Design the slide that carries a piercing punch. Datum: the slide's front face, at its running surface, on the centre line.

**Guide:** side faces 68 mm apart, wanted play 0.04 mm. Keepers overhang from both sides to 28 mm from the centre, their undersides 12 mm up. Drawn back, the guide reaches from 44 mm ahead of the datum to 94 mm behind it. The stroke is 38 mm forward.

**Punch:** 40 mm wide, 12 mm thick, underside 25 mm up. Its heel is 36 mm behind the datum, its tip 86 mm ahead. M6 holes lie 9 and 27 mm from the heel, 11 mm each side. It must be shimmed sideways, and its die leaves 0.2 mm all round.

**Pusher, axis 22 mm up:** a 26 mm button from 45.8 to 57.8 mm, a 16 mm stem behind it, then a 32 mm body from 67 mm on. It needs 1 mm of float across.

It pushes with 2.95 kN and pulls with 2.7 kN. Four a year, hand-oiled.

Sliding faces and a loaded T-slot in one piece call for a steel that can be hardened locally: C45, milled, induction-hardened and ground where it runs.

The body is 54 mm wide and 37 mm high and passes between the keepers. Flanges 11.96 mm high run under them, 67.96 mm across. The body ends at 66 mm, but the flanges go on as two tails to 94 mm. With 0.04 mm of play that long guide lets the tip move 0.04 x (94 + 86) / 94 = 0.08 mm, inside the die's 0.2 mm. The 30 mm gap between the tails clears the pusher's body, which is only 25 mm wide at that height.

The punch sits in a seat 41 mm wide and 12 mm deep, with room for shims, and its heel bears on the rear wall, so the four M6 screws only hold the punch down and draw it back. The T-slot is 12.2 mm long behind an 8 mm lip that takes the pull. Its mouth is 18 mm wide.

CAD program (CadQuery, mm):

```python
"""Short slide."""

import math
import cadquery as cq

PLATE_H = 105
PLATE_T = 24
PLAY, LIFT = 0.04, 0.04  # side play of slides (set by the gib) and of dies, and the room under the keepers
WAY_H, WAY_FLOOR, WAY_WALL = 95, 77, 18  # box way between the plates
LINER_T = 6
SLIDE_Z = WAY_FLOOR + LINER_T
SLIDE_H, SLIDE_CHAMFER, FLANGE_W = 37, 4, 7
FLANGE_H = WAY_H - WAY_FLOOR - LINER_T - LIFT
TAIL_NOTCH, SEAT_R = 30, 5
PUNCH_W = 40
PUNCH_T = 12
SEAT_W = PUNCH_W + 1


class Arm:
    """Sizes of one pair of arms, measured outward from the nest."""

    def __init__(self, half, slide_l, body_l, seat_l, punch_screws):
        self.half = half  # half the outside width of the channel
        self.slide_l = slide_l
        self.body_l = body_l
        self.seat_l = seat_l
        self.punch_screws = punch_screws  # from the heel of the punch, and across

    @property
    def gap(self):
        return self.half - PLATE_T

    @property
    def flange(self):
        return self.gap - WAY_WALL

    @property
    def body(self):
        return self.flange - FLANGE_W


SHORT = Arm(half=76, slide_l=94, body_l=66, seat_l=36, punch_screws=((-9, -11), (-9, 11), (-27, -11), (-27, 11)))
BUTTON_D, BUTTON_T, STEM_D, LIP_T = 26, 12, 16, 8
FLOAT, END_FLOAT, T_SLOT_W = 1, 0.2, 40  # across the rod and along it
PITCH = {6: 1}
MOUTH, DRILL_POINT = 0.4, 140


def cutter(size, depth):
    """The room that one hole takes, under z = 0."""
    r = size / 2
    pilot = (size - PITCH[size]) / 2
    drill_depth = depth + 2.5 * PITCH[size]
    tip = drill_depth + pilot / math.tan(math.radians(DRILL_POINT / 2))
    return (
        cq.Workplane("XZ")
        .polyline([(0, 0), (r + MOUTH, 0), (r, -MOUTH), (r, -depth), (pilot, -depth), (pilot, -drill_depth), (0, -tip)])
        .close()
        .revolve(360, (0, 0), (0, 1))
    )


def slide_flange(arm):
    """The short slide has two tails that carry its guide on past the coupler."""
    notch = (
        cq.Workplane("XY", origin=(arm.body_l, 0, 0))
        .box(arm.slide_l - arm.body_l, TAIL_NOTCH, FLANGE_H, centered=(False, True, False))
        .edges("|Z and <X")
        .fillet(SEAT_R)
    )
    return (
        cq.Workplane("XY")
        .box(arm.slide_l, 2 * arm.flange - PLAY, FLANGE_H, centered=(False, True, False))
        .cut(notch)
    )


T_SLOT_DEPTH = SLIDE_Z + SLIDE_H - PLATE_H + BUTTON_D / 2 + FLOAT
T_SLOT_T, T_SLOT_MOUTH = BUTTON_T + END_FLOAT, STEM_D + 2 * FLOAT


def slide(arm):
    body = (
        cq.Workplane("XY")
        .box(arm.body_l, 2 * arm.body, SLIDE_H, centered=(False, True, False))
        .edges("|X and >Z")
        .chamfer(SLIDE_CHAMFER)
    )
    seat = (
        cq.Workplane("XY", origin=(0, 0, SLIDE_H - PUNCH_T))
        .box(arm.seat_l, SEAT_W, PUNCH_T, centered=(False, True, False))
        .edges("|Z and >X")
        .fillet(SEAT_R)
    )
    t_slot = (
        cq.Workplane("XY", origin=(0, 0, SLIDE_H))
        .center(arm.body_l - LIP_T - T_SLOT_T / 2, 0)
        .slot2D(T_SLOT_W, T_SLOT_T, 90)
        .extrude(-T_SLOT_DEPTH)
    )
    t_slot_mouth = (
        cq.Workplane("XY", origin=(0, 0, SLIDE_H))
        .center(arm.body_l - LIP_T / 2, 0)
        .rect(LIP_T, T_SLOT_MOUTH)
        .extrude(-T_SLOT_DEPTH)
    )
    ram = slide_flange(arm).union(body).cut(seat).cut(t_slot).cut(t_slot_mouth)

    room = cutter(6, 10)
    for x, y in arm.punch_screws:
        ram = ram.cut(room.translate((arm.seat_l + x, y, SLIDE_H - PUNCH_T)))
    return ram


result = slide(SHORT)
```
